Between the last outlet and the end cap of a rack power strip, a gap of 25 mm in the front has to be closed over soldered joints and bare live bars. The piece slides along a metal channel which, measured from the front and from mid-height, has a 39.2 mm mouth between lips 1.2 thick, a track 42 high behind them down to 3.2, side walls 20.7 out and rests 19.3 deep between 17 and 19 out. The row can drift by some tenths of a millimetre, yet no seam may open; both neighbours' faces reach 2.5 to 2.7 deep, and the outlet has a round cup of 20.4 radius centred 21.5 mm beyond the joint. A thumb may push with 100 N anywhere on it, it stays indoors and dry, and 50,000 are needed a year.

Nothing live touches this cover, so it can be ABS V0 from a straight-pull mould, with 0.6 degree of draft.

Its face is 38.6 high and stands in the mouth, with a flange 41.4 high behind the lips. Two skirts, 2 mm thick, reach back to 19.1 and set a push down on the channel's rests.

The face is 2.7 thick and spans about 34 mm between the skirts. A rib 1.5 wide and 6 high crosses it at each end. For 100 N in the middle the moment is 100 x 34.4 / 4 = 860 Nmm. Even without the face's help the two ribs, at 8.7 overall height, would see 860 / 38 = 23 MPa. Near one end a single rib takes most of the push, which is to be tested.

At both ends a 1.2 mm lap runs up to 2 mm behind the neighbour, so drift never opens a straight way in. The laps are cut back in an arc to clear the outlet's round cup.

The model, in CadQuery:

```python
"""Long blank."""

import cadquery as cq

SIDE = 44
PITCH = 43
LONG_BLANK = 25
FACE_H = 38.6
SEAM = 0.3
FLANGE_H, REBATE, LEAD_IN = 41.4, 1.4, 0.8  # what runs behind the lips
BLANK_T = 2.7
SKIRTS = 38.4
SKIRT_T = 2
BLANK_RIB_H, LAP, LAP_W, LAP_T = 6, 2, 33, 1.2  # a blank laps behind both its neighbours, so no seam opens onto the bars
PLAY = 0.1  # each module is so much shorter than its place
DRAFT = 0.6
WELL_D, WELL_DEEP = 38.4, 17.5
WELL_WALL, FLOOR_T = 1.2, 1.6
SEAT = WELL_DEEP + FLOOR_T
CUP_R = WELL_D / 2 + WELL_WALL
RIB_T = 1.5


def level(z):
    """A workplane z behind the face."""
    return cq.Workplane("XY", origin=(0, 0, z))


def face_plate(length, thickness):
    """A module's face, rebated for the lips; its chamfered ends make the seams."""
    plate = (
        level(0)
        .rect(length - PLAY, FACE_H)
        .extrude(REBATE)
        .faces("<Z")
        .edges("|Y")
        .chamfer(SEAM)
    )
    flange = (
        level(REBATE)
        .rect(length - PLAY, FLANGE_H)
        .extrude(thickness - REBATE)
        .edges("|Z")
        .chamfer(LEAD_IN)
    )
    return plate.union(flange)


length = LONG_BLANK

skirts = (
    level(BLANK_T)
    .rarray(1, SKIRTS - SKIRT_T, 1, 2)
    .rect(length - PLAY, SKIRT_T)
    .extrude(SEAT - BLANK_T, taper=DRAFT)
)

# two ribs bear a thumb's push
ribs = (
    level(BLANK_T)
    .rarray(length - PLAY - RIB_T, 1, 2, 1)
    .rect(RIB_T, SKIRTS - SKIRT_T)
    .extrude(BLANK_RIB_H, taper=DRAFT)
)

# the laps clear a socket's cup at either end
cups = (
    level(BLANK_T)
    .rarray(length + PITCH, 1, 2, 1)
    .circle(CUP_R + 2 * PLAY)
    .extrude(LAP_T)
)
laps = (
    level(BLANK_T)
    .rarray(length, 1, 2, 1)
    .rect(2 * LAP, LAP_W)
    .extrude(LAP_T)
    .cut(level(BLANK_T).rect(length - RIB_T, SIDE).extrude(LAP_T))
    .cut(cups)
)

result = face_plate(length, BLANK_T).union(skirts).union(ribs).union(laps)
```
